A choke smooths the 48 V output of a rectifier and carries 121 A of direct current with some high-frequency ripple; this is the core that its coil goes round. The coil has four turns of eight enamelled 2 mm wires side by side, and its sixteen ends go straight down through holes on two circles, 11.55 and 14.95 mm from the choke's axis. Wound and taped, the choke must stay within 43 mm in diameter and 24 mm in height, between other parts in the cooling air.

Direct current decides the material. On a ring of this size the field is 4 x 121 A / 83 mm = 5,800 A/m, which would saturate an ungapped ferrite many times over. Pressed iron powder has its gap spread between the grains, so it needs no cut, and a closed ring keeps the stray field low among its neighbours.

The ring is 33 mm outside, 20 mm in the bore and 14 mm high. Its mean radius is 13.25 mm, midway between the two circles of wire ends. The bore must pass 4 x 8 = 32 wires: they need 101 mm² of copper, and a winding 3.5 mm deep offers 181 mm² there. That winding brings the choke to 40 mm across and 21 mm high, which leaves room for the tape.

All edges are rounded to 1.5 mm, and the ring is coated with epoxy, so that the stiff wires don't cut their enamel as they are bent round it.

The model, in OpenSCAD:

```openscad
// Output core.

$fn = 96;

OUTPUT_CORE = [33, 20, 14]; // outside, bore, high
CORE_EDGE = 1.5;

outside = OUTPUT_CORE[0];
bore = OUTPUT_CORE[1];
high = OUTPUT_CORE[2];
wide = (outside - bore) / 2;

module rounded_rectangle(size, r) {
    offset(r = r)
        square([size[0] - 2 * r, size[1] - 2 * r], center = true);
}

rotate_extrude()
    translate([(outside + bore) / 4, 0])
        rounded_rectangle([wide, high], CORE_EDGE);
```
